If the control fails, a robot's arm runs into this block at its rear limit. Datum is the shoulder axis, with x square to the arm's push; heights are from the flat iron face that carries the block.

That face has M16 threads at radii 234 and 268, each at -50° and -64°. Two 16 mm dowels stand 25 mm out of it at (190, -178) and at radius 262, -57°. A reducer's flange fills everything within radius 214.

The block backs a steel crush tube, 30 across and 80 long, parallel to x. It spans x = 165 to 245, y = -179 to -149, heights 91 to 121, and has M4 screws at x = 185 and 225. A rounded lug of the arm pushes it toward -y at x = 230, with 70 kN, or 100 kN once it is flat.

A 10 mm gauge pin enters from above at radius 236, -57°. Stay below 150 mm. 60 a year.

The block must put 100 kN into the face from about 106 mm above it, so it is solid: flame-cut from S355 plate, faced to 125 mm, and then notched and drilled.

Four notches, 45 deep, sink the M16 heads and leave 80 mm under them. The first dowel stands below the crush tube, in a reamed hole. The second has a slot that points at the first, so it stops rotation without fighting over the distance between them.

The tube lies in a rebate 18 mm deep and stands 12 proud, so the arm always meets it first. Behind it, 37 mm of steel remains on the horn, but only 13 mm at x = 172, where a notch comes close. The horn overhangs by 43 mm, and the push comes 28 mm out on it: 2,800 N m. Shared by the block's full height, that is about 60 MPa. The thinner steel behind the tube sees more, and is the place to check. The notch all but cuts it off from the rest, so it stands as a wall on the 80 mm below: 47 mm long at its back, 37 thick, and pushed 26 mm above its foot. That gives about 170 MPa at 70 kN and 240 at 100 kN, and S355 this thick yields at 295. This is why the horn's back lies at y = -216: at -206 the wall would be only 27 mm thick, and would see 390 MPa at 100 kN.

The gauge pin's hole is reamed 30 deep from the top.

CAD program (build123d, mm):

```python
"""Rear stop."""

import math
from collections import namedtuple
from build123d import *

LEAD_IN = 0.8
PITCH = {3: 0.5, 4: 0.7, 5: 0.8, 6: 1, 8: 1.25, 10: 1.5, 12: 1.75, 16: 2, 20: 2.5, 24: 3}
CLEAR = {3: 3.4, 4: 4.5, 5: 5.5, 6: 6.6, 8: 9, 10: 11, 12: 13.5, 16: 17.5, 20: 22}
DRILL_POINT = 140
DOWEL_PLAY, DOWEL_FLOAT = 0.03, 1  # a dowel's slot is F8 across, and leaves it this much room at each end
ZERO_PIN = 10
Holes = namedtuple("Holes", "plane points d depth kind pitch point", defaults=("through", None, DRILL_POINT))
Seat = namedtuple("Seat", "plane d depth cored kind", defaults=(0, "fit"))
Flat = namedtuple("Flat", "plane corners depth")
Slot = namedtuple("Slot", "plane corners depth")


def polar(r, angle, about=(0, 0)):
    return (about[0] + r * math.cos(math.radians(angle)), about[1] + r * math.sin(math.radians(angle)))


def grid(xs, ys):
    return [(x, y) for x in xs for y in ys]


def oblong(x0, x1, y0, y1, r=0):
    """Corners are (x, y), (x, y, radius) or (x, y, -chamfer)."""
    return [(x0, y0, r), (x1, y0, r), (x1, y1, r), (x0, y1, r)]


def level(z, x=0, y=0):
    return Plane((x, y, z), (1, 0, 0), (0, 0, 1))


def under(z, x=0, y=0):
    return Plane((x, y, z), (1, 0, 0), (0, 0, -1))


Buffer = namedtuple("Buffer", "d wall long")
SHOULDER_BUFFER = Buffer(30, 5, 80)
BUFFER_FRONT = 149
BUFFER_AT = 106
REBATE_FROM = 120
STOP_THICK, STOP_FACE = 125, 161
SHOULDER_STOP_MIDDLE = 57
SHOULDER_HORN = 245
NOTCH_WIDE, NOTCH_DEEP, NOTCH_RADII, STOP_ZERO_R = 26, 45, (234, 268), 236
STOP_DOWEL = 16
STOP_DOWEL_LONG = 60
STOP_DOWEL_DEEP = 35
Stop = namedtuple("Stop", "outline screws dowels zero buffer horns")


def reflected(corners, angle):
    return [(*polar(math.hypot(*c[:2]), 2 * angle - math.degrees(math.atan2(c[1], c[0]))), *c[2:]) for c in reversed(corners)]


# The horn's back, at 216, leaves a wall 37 thick behind the crush tube; one of 27 would yield under 100 kN.
FRONT_STOP = Stop([(150, STOP_FACE), (SHOULDER_HORN, STOP_FACE), (SHOULDER_HORN, 216, 4), (202, 216, 10), (*polar(290, 56), 220), (*polar(282, 70), 4),
                   (*polar(220, 70), 4), (*polar(224, 58), 200)],
                  grid(NOTCH_RADII, (SHOULDER_STOP_MIDDLE - 7, SHOULDER_STOP_MIDDLE + 7)), [(190, 178), polar(262, SHOULDER_STOP_MIDDLE)], [],
                  SHOULDER_BUFFER, [(SHOULDER_HORN, 0, 1)])
REAR_STOP = Stop(reflected(FRONT_STOP.outline, 0), [(r, -angle) for r, angle in FRONT_STOP.screws], [(x, -y) for x, y in FRONT_STOP.dowels],
                 [polar(STOP_ZERO_R, -SHOULDER_STOP_MIDDLE)], SHOULDER_BUFFER, [(SHOULDER_HORN, 0, -1)])
FLIP = Rot(180, 0, 0)


def segments(corners, inset=0):
    """An outline as lines (start, end) and arcs (start, end, centre, middle), moved inward by inset."""
    points = [complex(*c[:2]) for c in corners]
    way = 1 if sum((a.conjugate() * b).imag for a, b in zip(points, points[1:] + points[:1])) > 0 else -1
    stops = []
    for k, corner in enumerate(corners):
        before, after = points[k] - points[k - 1], points[(k + 1) % len(points)] - points[k]
        before, after = before / abs(before), after / abs(after)
        turn = math.atan2((after / before).imag, (after / before).real)
        p = points[k] + way * inset * 1j * (before + after) / (1 + math.cos(turn))
        size = corner[2] if len(corner) > 2 else 0
        if size > 0:
            r = max(size - inset * way * math.copysign(1, turn), 0.5)
            reach = r * abs(math.tan(turn / 2))
            centre = p - before * reach + 1j * before * math.copysign(r, turn)
            stops.append((p - before * reach, p + after * reach, centre, centre + r * (p - centre) / abs(p - centre)))
        else:
            stops.append((p + before * size, p - after * size))
    found = [s for stop, following in zip(stops, stops[1:] + stops[:1]) for s in (stop, (stop[1], following[0]))]
    return [[(p.real, p.imag) for p in s] for s in found if abs(s[1] - s[0]) > 1e-6]


def sketch(corners, plane=Plane.XY, inset=0):
    with BuildSketch() as outline:
        with BuildLine():
            for s in segments(corners, inset):
                Line(*s) if len(s) == 2 else ThreePointArc(s[0], s[3], s[1])
        make_face()
    return plane * outline.sketch.face()


def prism(corners, z0, z1, plane=Plane.XY, mode=Mode.ADD):
    return extrude(sketch(corners, plane.offset(z0)), z1 - z0, dir=plane.z_dir, mode=mode)


def spin(profile, plane=Plane.XY, mode=Mode.ADD):
    return revolve(sketch(profile, Plane(plane.origin, plane.x_dir, -plane.y_dir)), Axis(plane.origin, plane.z_dir), mode=mode)


def pilot(h):
    """Diameter and depth of the drill that goes ahead of a tap or reamer."""
    pitch = h.pitch or PITCH.get(h.d)
    return (round(h.d - pitch, 2), h.depth + 2 * pitch) if "tap" in h.kind else (round(h.d, 1) - 0.25,
                                                                                 h.depth + 0.6) if "ream" in h.kind else (h.d, h.depth)


def machine(*features):
    """Takes seats, flats, slots and holes out of the piece that is being built."""
    for f in features:
        if isinstance(f, Seat):
            r, lead = f.d / 2, LEAD_IN * (f.kind in ("fit", "lead-in"))
            spin([(0, 0), (r, 0), *([(r, f.depth - lead)] if lead else []), (r + lead, f.depth), (0, f.depth)], f.plane, Mode.SUBTRACT)
        elif isinstance(f, (Flat, Slot)):
            prism(f.corners, 0, f.depth, f.plane, Mode.SUBTRACT)
        else:
            r, (drill, deep) = f.d / 2, pilot(f)
            point = [(drill / 2, -deep), (0, -deep - drill / 2 / math.tan(math.radians(f.point / 2)))]
            below = {"sink": [(0, -r)], "blind": point, "tap": [(r, -f.depth), (drill / 2, -f.depth), *point], "ream": [(r, -deep), point[1]]}
            tool = spin([(0, 0), (r, 0), *below.get(f.kind, [(r, -f.depth), (0, -f.depth)])], mode=Mode.PRIVATE)
            add([f.plane.location * Pos(*p) * tool for p in f.points], mode=Mode.SUBTRACT)


def moved(points, place):
    return [tuple((place * Pos(*p[:2])).position)[:2] + tuple(p[2:]) for p in points]


def dowel_slot(face, d, depth, at, toward=(0, 0)):
    """It is sunk into the face, and points toward the fit that locates the piece."""
    r, angle = (d + DOWEL_PLAY) / 2, math.degrees(math.atan2(toward[1] - at[1], toward[0] - at[0]))
    return Slot(face.offset(-depth), moved(oblong(-r - DOWEL_FLOAT, r + DOWEL_FLOAT, -r, r, r), Pos(*at) * Rot(0, 0, angle)), depth)


def plate(corners, thick, *features, windows=()):
    with BuildPart() as piece:
        prism(corners, 0, thick)
        for window in windows:
            prism(window, 0, thick, mode=Mode.SUBTRACT)
        machine(*features)
    return piece.part


def stop_screws(stop):
    return [polar(*screw) for screw in stop.screws]


def stop_notches(stop):
    """The screw heads lie in notches that open to the nearer side."""
    half = NOTCH_WIDE / 2
    return [moved(oblong(-half, 3 * half, -half, half, half), Pos(*polar(r, angle)) * Rot(0, 0, angle + 180 * (r == NOTCH_RADII[0])))
            for r, angle in stop.screws]


def stop_holes(stop):
    (first, second), deep = moved(stop.dowels, FLIP), STOP_DOWEL_LONG - STOP_DOWEL_DEEP + 1
    return [Holes(under(0), moved(stop_screws(stop), FLIP), CLEAR[16], STOP_THICK - NOTCH_DEEP),
            Holes(under(0), [first], STOP_DOWEL, deep, "ream"), dowel_slot(under(0), STOP_DOWEL, deep, second, first),
            *[Holes(level(STOP_THICK), [place], ZERO_PIN, 30, "ream") for place in stop.zero]]


def buffer_seats(stop):
    return [Rot(0, 0, turn) * Pos(tip - stop.buffer.long / 2, side * (BUFFER_FRONT + stop.buffer.d), BUFFER_AT) * Rot(side * 90, 0, 0)
            for tip, turn, side in stop.horns]


def buffer_screws(b):
    return [(-b.long / 4, 0), (b.long / 4, 0)]


def stop_rebates(stop):
    end, half = stop.buffer.long / 2, BUFFER_AT + NOTCH_DEEP - STOP_THICK
    return [Flat(Plane(seat), oblong(end + REBATE_FROM - tip, end + 1, -half, half), stop.buffer.d) for seat, (tip, *_) in zip(buffer_seats(stop), stop.horns)]


def buffer_threads(stop):
    return [Holes(Plane(seat), buffer_screws(stop.buffer), 4, 10, "tap") for seat in buffer_seats(stop)]


stop = REAR_STOP

result = plate(stop.outline, STOP_THICK, *[Flat(level(STOP_THICK - NOTCH_DEEP), notch, NOTCH_DEEP) for notch in stop_notches(stop)], *stop_holes(stop),
             *stop_rebates(stop), *buffer_threads(stop))
```
